Design the outer skin of a plush puppy's tail. The tail should look short, thick and upright, and feel soft when squeezed.

- Datum: the tail's pivot, with heights above it.
- It is sewn to the body's coat at 17 mm, on a raised mound 46 mm long and 40 mm wide. The coat there has a 10 × 25 mm hole.
- Inside stands a soft core, 8 × 13 mm at the root, thinner above, ending at 50 mm. Loose fibre goes round it through the open root before sewing.
- The tail rocks 20° each way, three times a second. The seam stays with the body.
- Nothing may stand higher than 100 mm.
- Children pull on it; it is wiped clean.
- 100,000 a year.

The skin is a closed bag of 1.5 mm plush with one opening, at the root, so the fibre goes in there and only one seam joins it to the body.

It rises to about 87 mm, which leaves 70 mm of visible tail. At 35 × 31 mm it is half as thick as it is long, the stubby shape asked for, and there is over 7 mm of fibre round the core even at its thickest. The end is full and rounded instead of pointed, so the fibre fills it.

The root widens slightly to about 37 mm. That covers the hole in the coat and keeps the seam on the mound, away from the rocking core.

The skin is cut as two panels, sewn together inside out and turned through the root. Plush stretched over a last would fold or tear long before it made so deep and narrow a bag. The seams' edges then lie inside against the fibre, and the pile hides the stitches from eye and hand. The model shows the finished shape, without these seams or the cloth they take up.

The model, in build123d:

```python
"""Tail sleeve, in its place on the puppy: z = 0 is the ground, and the tail's pivot lies at x = 58, y = 0, z = 104."""

import bisect
import functools
import itertools
import math
from build123d import *

HIP_Z = 75
LEVER = 14.5
CRANK_Z = HIP_Z + LEVER
TAIL_X = 58
TAIL_Z = CRANK_Z + LEVER
CLOTH = 1.5  # backing with its pile pressed flat
TAIL = ((-1, 0, 46.5), (17.5, 15.5, 41), 3)  # from the tail's pivot
TAIL_ROOT = ((-2, 0, 17), (18, 15.5, 15), 2.5)
TAIL_SEAM = 121


def polar(radius, angle):
    return radius * math.cos(math.radians(angle)), radius * math.sin(math.radians(angle))


def lump(at, half, n):
    """n: 2 an ellipsoid, 3 full, 6 nearly a box."""

    def distance(p):
        q = [abs(v - c) / h + 1e-9 for v, c, h in zip(p, at, half)]
        r = sum(v**n for v in q) ** (1 / n)
        return (r - 1) / math.hypot(*((v / r) ** (n - 1) / h for v, h in zip(q, half)))

    return distance


def blend(width, *shapes):
    """The shapes joined, with the creases between them rounded over that width."""
    join = lambda a, b: min(a, b) - max(width - abs(a - b), 0) ** 3 / (6 * width**2)
    return lambda p: functools.reduce(join, (shape(p) for shape in shapes))


def placed(where, shape):
    frame = Plane(where)
    (x, y, z), axes = tuple(frame.origin), [tuple(v) for v in (frame.x_dir, frame.y_dir, frame.z_dir)]
    return lambda p: shape([(p[0] - x) * a + (p[1] - y) * b + (p[2] - z) * c for a, b, c in axes])


def reach(shape, start, way, depth):
    """The point at that depth under the face, on the way out from start."""
    at = lambda s: [u + s * w for u, w in zip(start, way)]

    def height(s):
        p = at(s)
        here = shape(p)
        if not depth or here < -3 * depth - 2:
            return here + depth
        slope = math.hypot(*((shape([v + 0.01 * (i == k) for i, v in enumerate(p)]) - here) / 0.01 for k in range(3)))
        return here / max(slope, 0.7) + depth

    near, far, low, high = 0, 0, 0, height(0)
    while high < 0:
        near, low, far = far, high, far + min(max(-0.8 * high, 0.5), 8)
        high = height(far)
    for _ in range(5):
        low = max(low, near - far)
        s = near + (far - near) * low / (low - high) if low < 0 else near
        here = height(s)
        near, low, far, high = (s, here, far, high) if here < 0 else (near, low, s, here)
    return at(s)


def sections(shape, base, size, depth, spread=(0, 0), rise=(0, 0, 0), count=(48, 16)):
    """Rings of points from the plane base to the tip, evenly spaced along each meridian. Rays find them, which start from an oval
    of half sizes spread: level ones along rise, then a fan in the proportions of size. count: points in a ring, and rings."""
    around, rings = count
    level = math.hypot(*rise) / (math.hypot(*rise) + 1.6 * size[2])
    steps = [0.12, 0.45, *range(1, rings - 1), rings - 1.45, rings - 1.12]  # closer at the ends, where a loft would swing

    def point(turn, t):
        out, up = polar(1, 89 * max(t - level, 0) / (1 - level))
        c, s = polar(out, turn)
        start = base.from_local_coords(Vector(rise) * min(t / level if level else 0, 1) + Vector(spread[0] * c, spread[1] * s))
        way = (base.x_dir * size[0] * c + base.y_dir * size[1] * s + base.z_dir * size[2] * up).normalized()
        return reach(shape, tuple(start), tuple(way), depth)

    def meridian(turn):
        rough = [point(turn, k / (rings - 1)) for k in range(rings)]
        run = [0, *itertools.accumulate(map(math.dist, rough, rough[1:]))]
        spots = [(bisect.bisect(run, s := run[-1] * k / (rings - 1)) - 1, s) for k in steps]
        return [rough[0], *(point(turn, (i + (s - run[i]) / (run[i + 1] - run[i])) / (rings - 1)) for i, s in spots), rough[-1]]

    *rest, last = [[Vector(p) for p in ring] for ring in zip(*(meridian(360 * k / around) for k in range(around)))]
    middle = sum(last, Vector()) / around
    tip = Plane(middle, z_dir=(last[0] - middle).cross(last[around // 4] - middle))
    return [*rest, [p.project_to_plane(tip) for p in last]]


def hoop(ring):
    return Wire([Edge.make_spline(ring, periodic=True, parameters=list(range(len(ring) + 1)))])


def stuffed(form, depth=0.0):
    """The solid of a form, or of what lies that deep under its face."""
    return Solid.make_loft([hoop(ring) for ring in sections(depth=depth, **form)])


def plush(form):
    """The cloth over a form, open at its base."""
    faces, rims = [], []
    for solid in (stuffed(form), stuffed(form, CLOTH)):
        base = min(solid.faces(), key=lambda f: form["base"].to_local_coords(f.center()).Z)
        faces += [f for f in solid.faces() if not f.is_same(base)]
        rims.append(base.outer_wire())
    return Solid(Shell([*faces, Face(rims[0], rims[1:])])).fix()


def tail_form():
    shape = placed(Pos(TAIL_X, 0, TAIL_Z), blend(8, lump(*TAIL), lump(*TAIL_ROOT)))
    return dict(shape=shape, base=Plane((TAIL_X, 0, TAIL_SEAM)), size=(17, 15, 17), rise=(0, 0, 52), count=(32, 22))


def point(place, *at):
    return [round(v, 3) for v in (place * Pos(at or (0, 0, 0))).position]


with BuildPart() as cloth:
    add(plush(tail_form()))

result = cloth.part
```
